Endless track for one side of a 123 kg robot that drives at 1.1 m/s over roads, mud and 100 mm kerbs.

- Wheels: three, 310 mm in diameter and 80 mm wide, their axles in line 420 mm apart. Two have a central groove 40 mm wide and 15 mm deep.
- The third drives, with 12 notches at 84 mm pitch, cut to suit the track.
- A bought endless aramid band takes the tension: 96 mm wide, 1.2 mm thick, 2,688 mm round, at 160 mm radius on the wheels. It has 11 mm holes for the guides' screws.
- Guides: 16 steel channels, 32 mm long, lying across the inside every 168 mm. Each has two M5 screws, 31 mm either side of the middle. They enter from outside and turn into threaded sleeves on the guide, 7.1 mm in diameter, which stand 4 mm into the belt.
- Peak pull: 933 N.
- -10 to +50 °C.
- 80 tracks a year.

An endless belt with drive lugs and tread has to be moulded. Natural rubber stays supple in the cold and resists tearing. It is pressed round the aramid band, in a mould that parts at the belt's middle.

The belt is 96 mm wide and 8 mm thick. The band's length gives 32 pitches of 84 mm, each with a cleat outside and a lug inside. The cleats are 15 mm high. Their ends slope back.

Each lug is 32 mm wide, 4 mm clear of the groove on either side, and 14 mm high, 1 mm short of its floor. Two lugs share the peak pull: 933 / (2 × 41 × 32) = 0.36 MPa in shear, low for rubber.

Every second gap has a recess 3 mm deep across the belt, where a guide lies. The screw holes are cut afterwards at 7.5 mm. The band's own holes are 11 mm, so a collar of rubber keeps water off the aramid there.

CAD program (build123d, mm):

```python
"""Track."""

from build123d import *

AXLE_Y = {"front": -420, "middle": 0, "rear": 420}
WHEEL_D = 310
RING_TEETH = 12
TRACK_W, BELT_T, CLEAT_PITCH, CLEATS, FIRST_CLEAT = 96, 8, 84, 32, 81
CLEAT_BASE, CLEAT_TOP, CLEAT_H, CLEAT_TAPER = 42, 27, 15, 8
LUG_BASE = 42
LUG_TOP = 28
LUG_H = 14
LUG_W = 32
LUG_R = 8
GUIDE_L = 32
GUIDE_SUNK = 3
GUIDE_SCREW_X = 31
BELT_HOLE = 7.5
CARCASS_R, CARCASS_T, CARCASS_HOLE = 160, 1.2, 11  # on the sprocket's pitch line: 400 N/mm x 74 mm against a pull of 0.9 kN
FLIP = Rot(180, 0, 0)
HERE = Location()
ALONG_X = Plane.YZ.location  # a sketch's x, y, z become y, z, x


def spots(points, z=0, way=1, frame=HERE):
    """Places on a face at height z, which looks up (way 1) or down (way -1)."""
    return [frame * Pos(x, y, z) * (HERE if way > 0 else FLIP) for x, y in points]


def outline(*corners):
    """A closed sketch through corners (x, y) or (x, y, radius)."""
    with BuildSketch() as sketch:
        Polygon(*[corner[:2] for corner in corners], align=None)
        for x, y, *radius in corners:
            if radius:
                fillet(sketch.vertices().sort_by_distance((x, y, 0))[0], radius[0])
    return sketch.sketch


def rect(x0, x1, y0, y1, radius=0):
    return outline(*[(x, y, radius) if radius else (x, y) for x, y in ((x0, y0), (x1, y0), (x1, y1), (x0, y1))])


def centred(width, height, radius=0, at=(0, 0)):
    return rect(at[0] - width / 2, at[0] + width / 2, at[1] - height / 2, at[1] + height / 2, radius)


def discs(d, points=((0, 0),)):
    with BuildSketch() as sketch:
        with Locations(*points):
            Circle(d / 2)
    return sketch.sketch


def pad(sketch, z0, z1, frame=HERE, mode=Mode.ADD):
    """Extrudes a sketch between two heights."""
    extrude(sketch.moved(frame * Pos(0, 0, min(z0, z1))), amount=abs(z1 - z0), dir=Plane(frame).z_dir, mode=mode)


def drill(places, d, depth):
    """Holes into the faces that places stand on; at a thread's size, tapped holes."""
    with Locations(*places):
        Cylinder(d / 2, depth, align=(Align.CENTER, Align.CENTER, Align.MAX), mode=Mode.SUBTRACT)


def track_place(s):
    """A station s along the track from the front wheel's top: on the line of the axles, with y pointing outward."""
    bend, run = RING_TEETH * CLEAT_PITCH / 2, AXLE_Y["rear"] - AXLE_Y["front"]
    lap, s = divmod(s, bend + run)
    return Rot(0, 0, 180 * lap) * Pos(max(s - bend, 0) - run / 2, 0) * Rot(0, 0, 180 * min(s / bend, 1))


CLEAT_PLACES = [track_place(FIRST_CLEAT + k * CLEAT_PITCH) for k in range(CLEATS)]
GUIDE_PLACES = [track_place(FIRST_CLEAT + (k + 0.5) * CLEAT_PITCH) * Plane((0, WHEEL_D / 2 + GUIDE_SUNK, 0), (0, 0, 1), (0, -1, 0)).location for k in range(0, CLEATS, 2)]
GUIDE_HOLES = [(-GUIDE_SCREW_X, 0), (GUIDE_SCREW_X, 0)]


def lug_outline(play=0):
    r = WHEEL_D / 2
    return outline((-LUG_BASE / 2 - play, r + 1), (-LUG_TOP / 2 - play, r - LUG_H - play, LUG_R + play), (LUG_TOP / 2 + play, r - LUG_H - play, LUG_R + play), (LUG_BASE / 2 + play, r + 1))


def track_band(inner, outer):
    with BuildSketch() as sketch:
        SlotCenterToCenter(AXLE_Y["rear"] - AXLE_Y["front"], 2 * outer)
        SlotCenterToCenter(AXLE_Y["rear"] - AXLE_Y["front"], 2 * inner, mode=Mode.SUBTRACT)
    return sketch.sketch


def make_track_carcass():
    with BuildPart() as carcass:
        pad(track_band(CARCASS_R, CARCASS_R + CARCASS_T), -TRACK_W / 2, TRACK_W / 2)
        drill([hole for place in GUIDE_PLACES for hole in spots(GUIDE_HOLES, frame=place)], CARCASS_HOLE, BELT_T)
    return carcass.part


holes = True
carcass = True

inner, outer = WHEEL_D / 2, WHEEL_D / 2 + BELT_T
top, half = outer + CLEAT_H, TRACK_W / 2
with BuildPart() as cleat:
    pad(outline((-CLEAT_BASE / 2, outer - 2), (CLEAT_BASE / 2, outer - 2), (CLEAT_TOP / 2, top, 3), (-CLEAT_TOP / 2, top, 3)), -half, half)
    pad(outline((outer - 2, 1 - half), (top, CLEAT_TAPER - half), (top, half - CLEAT_TAPER), (outer - 2, half - 1)), -CLEAT_BASE, CLEAT_BASE, ALONG_X, Mode.INTERSECT)
with BuildPart() as lug:
    pad(lug_outline(), -LUG_W / 2, LUG_W / 2)
with BuildPart() as recess:
    pad(centred(TRACK_W + 2, GUIDE_L + 1), 0, 2 * GUIDE_SUNK)
    if holes:
        pad(discs(BELT_HOLE, GUIDE_HOLES), -BELT_T, 1)
with BuildPart() as track:
    pad(track_band(inner, outer), -half, half)
    with Locations(*CLEAT_PLACES):
        add([cleat.part, lug.part])
    with Locations(*GUIDE_PLACES):
        add(recess.part, mode=Mode.SUBTRACT)
    if carcass:
        add(make_track_carcass(), mode=Mode.SUBTRACT)

result = track.part
```
